The upper run of a mower's rubber track needs support midway, or it sags onto the frame. The roller turns on a 12 mm pin between two arms whose inner faces are 45 mm apart, on two flanged bushes of 14 mm outside diameter, 9 mm long including their 1 mm flanges. The pin lies 40 mm below the track's running face. Along the track's centre runs a row of holes 15 mm wide; on each side of it, from 10 to 20 mm off centre, guide lugs hang 20 mm down. Expect 50 N steadily and 500 N in shocks, at 1.6 m/s, in grit and water. Yearly need: 600.

The tread must bridge 15 mm holes yet fit between lugs 20 mm apart, so I make it 18 mm wide. Inside its 0.5 mm edge chamfers that leaves 1 mm of bearing beyond each side of a hole, and there is 1 mm of play to each lug. Its diameter is 80 mm, from the pin's height.

The lug tips come within 20 mm of the axis. Beside the tread the body therefore drops to a 30 mm hub, which clears them by 5 mm; a short cone at the root of the tread still leaves 3 mm. The hub is 42 mm long; with both bush flanges that leaves 0.5 mm of play at each arm.

It is turned in one piece from an S235 billet, with a 14 mm bore for the bushes. A 500 N shock presses them with 500 / (2 × 12 × 9) = 2.3 MPa.

The model, in CadQuery:

```python
"""Carrier roller. The pin's axis is z, and the origin is the middle of the tread, 40 mm from the track's running face."""

import cadquery as cq

CARRIER_D = 80
PIN_PLAY = 0.5
EAR_GAP = 45
BUSH_OD = 14
BUSH_FLANGE = 1

r, half, bore = CARRIER_D / 2, EAR_GAP / 2 - BUSH_FLANGE - PIN_PLAY, BUSH_OD / 2
side = [(bore, half - 0.5), (bore + 0.5, half), (14, half), (15, half - 1), (15, 12), (18, 9), (r - 0.5, 9), (r, 8.5)]
roller = (
    cq.Workplane("XZ")
    .polyline([*side, *[(a, -b) for a, b in reversed(side)]])
    .close()
    .revolve(360, (0, 0, 0), (0, 1, 0))
)

result = roller
```
